This insulating wall closes the back of a circuit breaker's cradle and holds six live copper terminals, 60 by 15 mm, at x 0 and ±115 and 105 and 220 mm above the shelf; 20,000 a year, 12 kV impulse. From the mounting plane, where steel flanges take M6 screws at x ±213.5, heights 33.5, 179 and 273.5, and have 8 mm locating holes at height 301.5, the terminals start 58 mm ahead and run out behind, each with a foot whose front face lies 10 mm ahead and has two M6 threads, ±15 mm across and 17.5 mm above the bar's centre. Round each terminal's front end, 17 to 78 mm ahead, sit contact fingers 49 mm wide whose springs push apart against faces 50 mm apart; a screen mounts 78.5 mm ahead at x ±57.5, heights 135 and 185, a fault pushes each terminal sideways with 2.8 kN, and plugging in pushes all six back with 1.5 kN.

The wall has to insulate, stay stiff beside hot copper and form six deep pockets. Compression-moulded glass polyester does all three in one piece.

Each pocket is 49.5 by 50 mm inside, so it guides the fingers and backs their springs. Side slots let the wider 60 mm bars in. The 7 mm pocket floor has a close opening for the terminal, 0.2 mm clear all round, which takes the sideways fault force. Two countersunk M6 screws through the floor hold the foot, which sits in a recess open to the rear.

The main wall is 7 mm thick, with shallow recesses behind to save material. Ribs 14 mm high between the poles and 11 mm high across them stiffen it and lengthen the surface path between live parts.

Two tapered pegs find the flange holes before the screws go in. Four posts, cored for tapping screws, carry the screen. Drafted walls let the part leave the press.

CAD program (FreeCAD, mm):

```python
"""Rear wall. The mounting plane is at y = 364, and y runs rearward; z is the height above the shelf."""

import math
import FreeCAD as App
import Part
from FreeCAD import Vector

SIDES = (-1, 1)
REAR = Vector(0, 1, 0)
FRONT = Vector(0, -1, 0)
DRAFT = 0.5
PLATE_T = 4
PIN_D = 8
PILOTS = {2.9: 2.5, 4.2: 3.6, 4.8: 4.2, 6.3: 5.7}
HALF_W = 220.5
FLANGE_Y = 360
FLANGE_HOLE_X = HALF_W - 7
FLANGE_SCREWS_Z = (33.5, 179, 273.5)
FLANGE_PEG_Z = 301.5
POLE_PITCH = 115
POLES_X = (-POLE_PITCH, 0, POLE_PITCH)
WEB_X = POLE_PITCH / 2  # walls between the poles
POLE_WALLS_X = [k * WEB_X for k in (-3, -1, 1, 3)]
BAR_W = 60
BAR_T = 15
LOWER_Z = 105
UPPER_Z = 220
HEEL_H = 20
HEEL_SCREW_X = 15
HEEL_UP = (BAR_T + HEEL_H) / 2
WALL_Y = (FLANGE_Y + PLATE_T, 371)
WALL_RIBS_Z = (62, 162.5, 263)
POCKET_Y, POCKET_W, POCKET_H, POCKET_FLOOR = (285.5, 347), 49.5, 50, 7
SHUTTER_POSTS_Z = (135, 185)


def rounded(x0, x1, z0, z1, radius, y, inset=0):
    """A rectangular wire with round corners at y, moved in by inset."""
    r = radius - inset
    centres = ((x1 - radius, z1 - radius), (x0 + radius, z1 - radius),
               (x0 + radius, z0 + radius), (x1 - radius, z0 + radius))
    arcs = []
    for k, (x, z) in enumerate(centres):
        angles = [math.radians(90 * k + turn) for turn in (0, 45, 90)]
        arcs.append([Vector(x + r * math.cos(a), y, z + r * math.sin(a)) for a in angles])
    edges = []
    for arc, following in zip(arcs, arcs[1:] + arcs[:1]):
        edges.append(Part.Arc(*arc).toShape())
        edges.append(Part.LineSegment(arc[2], following[0]).toShape())
    return Part.Wire(edges)


def block(at, width, height, start, end, draft=0, corners=0):
    """A block centred at (x, z) whose sides lean inwards from y = start to y = end."""
    x, z = at
    lean = abs(end - start) * math.tan(math.radians(draft))
    (y0, u0, v0), (y1, u1, v1) = sorted([
        (start, width / 2, height / 2),
        (end, width / 2 - lean, height / 2 - lean),
    ])
    solid = Part.makeWedge(x - u0, y0, z - v0, z - v1, x - u1,
                           x + u0, y1, z + v0, z + v1, x + u1)
    if corners:
        solid = solid.makeFillet(corners, [e for e in solid.Edges if e.BoundBox.YLength > 1])
    return solid


def hole(diameter, at, start, end):
    return Part.makeCylinder(diameter / 2, end - start, Vector(at[0], start, at[1]), REAR)


BARS_AT = [(x, z) for x in POLES_X for z in (LOWER_Z, UPPER_Z)]
POSTS_AT = [(s * WEB_X, z) for s in SIDES for z in SHUTTER_POSTS_Z]
WALL_SCREWS_AT = [(s * FLANGE_HOLE_X, z) for s in SIDES for z in FLANGE_SCREWS_Z]

(mouth, floor), (front, back) = POCKET_Y, WALL_Y

inset = (back - front) * math.tan(math.radians(1))
wall = Part.makeLoft([
    rounded(-HALF_W, HALF_W, 6, 323, 2, front),
    rounded(-HALF_W, HALF_W, 6, 323, 2, back, inset),
], True, True)
wall = wall.cut([block((x, z), 104, high, back, back - 3, 2, 4)
                 for x in POLES_X for z, high in ((38, 48), (162.5, 36), (287, 52))])

added = [block(at, 74, 68, front, floor, DRAFT, 4) for at in BARS_AT]
added += [block(at, 71, POCKET_H + 9, floor, mouth, DRAFT, 4) for at in BARS_AT]
added += [block(at, 14, 14, front, floor, 1, 4) for at in POSTS_AT]
added += [block(at, 12.8, 12.8, floor, mouth, DRAFT, 5.5) for at in POSTS_AT]
# pegs locate it on the flanges
peg_r = (PIN_D - 0.3) / 2
peg_h = front - FLANGE_Y
added += [Part.makeCone(peg_r, peg_r - peg_h * math.tan(math.radians(3)), peg_h,
                        Vector(s * FLANGE_HOLE_X, front, FLANGE_PEG_Z), FRONT) for s in SIDES]
# ribs stiffen it and lengthen the creepage paths
added += [block((x, (12 + 317) / 2), 4, 317 - 12, front, floor + 3, 1, 1.5) for x in POLE_WALLS_X]
added += [block((0, z), 2 * POLE_WALLS_X[-1], 4, front, floor + 6, 1) for z in WALL_RIBS_Z]
wall = wall.multiFuse(added).removeSplitter()

wall = wall.cut([block(at, POCKET_W, POCKET_H, floor, mouth, -DRAFT) for at in BARS_AT])
wall = wall.cut([block(at, BAR_W + 2, BAR_T + 2, floor, mouth, -DRAFT) for at in BARS_AT])
wall = wall.cut([block(at, BAR_W + 2, 57, floor + POCKET_FLOOR, back, -1) for at in BARS_AT])
wall = wall.cut([block(at, BAR_W + 0.4, BAR_T + 0.4, floor, back, -DRAFT) for at in BARS_AT])
wall = wall.cut([hole(PILOTS[4.2], at, mouth, mouth + 14) for at in POSTS_AT])
wall = wall.cut([hole(6.6, at, front, back)
                 for at in WALL_SCREWS_AT + [(s * FLANGE_HOLE_X, z) for s in SIDES for z in (96, 237)]])

# Clearance holes for ISO 10642 screws
size = 6
hole_r, head_r = 0.55 * size, 1.12 * size
heel_screws_at = [(x + s * HEEL_SCREW_X, z + HEEL_UP) for x, z in BARS_AT for s in SIDES]
wall = wall.cut([hole(2 * hole_r, at, floor, floor + POCKET_FLOOR) for at in heel_screws_at])
wall = wall.cut([Part.makeCone(head_r, hole_r, head_r - hole_r, Vector(x, floor, z), REAR)
                 for x, z in heel_screws_at])

result = wall.removeSplitter()
Part.show(result)
```
